- Stiffens the sheet-metal shelf that carries the two hinge posts of a coater's lid.
- Datum: machine's centre plane for x, the shelf's front outer face for y (rearward), mm.
- Shelf: 1.5 mm steel, 100 deep outside, flat underside from y 3 to 97. Cabinet walls stand 497 apart and can be welded to.
- Posts: one M10 screw each from below, at x ±112, y 22.
- Load with the lid thrown open and pushed: 50 N m about the x axis, shared by both posts.
- Also through the shelf: two cable glands M12 × 1.5 with 8 mm of thread at x ±22, y 19; a grommet whose cone is 20.4 across behind the sheet, at x −60, y 74; an M4 earth screw at x 100, y 50.
- Indoors, painted with the cabinet; 40 a year.

The open lid twists the shelf about its long axis, 25 N m at each post, and the side walls have to take it. The sheet alone, as a flat strip, would see 3 × 25,000/(100 × 1.5²) = 333 MPa in shear and yield.

I weld in a flat bar of S235, 5 mm thick, 90 wide and 497 long, so that it reaches both walls. At the weakest section, across an 11 mm post hole, the shear is 3 × 25,000/(79 × 5²) = 38 MPa. At 90 mm it also stays clear of the shelf's bends.

A laser cuts the outline and the plain openings. The thickness pays twice: the gland holes are drilled and tapped M12 × 1.5 and the earth hole M4, so neither needs a nut in a place that is hard to reach. The grommet's hole is opened to 24 mm to let its cone spread behind the sheet. Threads are plugged while the shell is coated.

CAD program (FreeCAD, mm):

```python
"""Hinge beam. Reaches from the cabinet's left side to its right side, and takes the moment of the open lid.

The solid's origin is the middle of its top face, which lies against the shelf's underside: y = 0 here is y 50 in the brief. z points up.
"""

import FreeCAD as App
import Part
from FreeCAD import Vector

CLEAR = {1.6: 1.8, 3: 3.4, 4: 4.5, 5: 5.5, 8: 9, 10: 11}
SHEET = 1.5
HALF_WIDTH = 250
INNER = HALF_WIDTH - SHEET
TOWER_FRONT = 186
REAR = 286
HINGE_BEAM_W, HINGE_BEAM_T, HINGE_BEAM_Y = 90, 5, (TOWER_FRONT + REAR) / 2
GLAND_XS, GLAND_Y = (-22, 22), 205
GROMMET_AT = (-60, 260)
POST_X = 112
HINGE_Y = 208
STRAP_ON_TOWER = (100, 236)
SIDES = (-1, 1)


def drill(shape, points, diameter, depth):
    holes = [Part.makeCylinder(diameter / 2, depth, Vector(x, y, -depth)) for x, y in points]
    return shape.cut(holes)


beam = Part.makeBox(2 * INNER, HINGE_BEAM_W, HINGE_BEAM_T, Vector(-INNER, -HINGE_BEAM_W / 2, -HINGE_BEAM_T))
beam = drill(beam, [(s * POST_X, HINGE_Y - HINGE_BEAM_Y) for s in SIDES], CLEAR[10], HINGE_BEAM_T)
beam = drill(beam, [(x, GLAND_Y - HINGE_BEAM_Y) for x in GLAND_XS], 12, HINGE_BEAM_T)  # M12 x 1.5 for the glands
beam = drill(beam, [(GROMMET_AT[0], GROMMET_AT[1] - HINGE_BEAM_Y)], 24, HINGE_BEAM_T)
beam = drill(beam, [(STRAP_ON_TOWER[0], STRAP_ON_TOWER[1] - HINGE_BEAM_Y)], 4, HINGE_BEAM_T)

result = beam
Part.show(result)
```
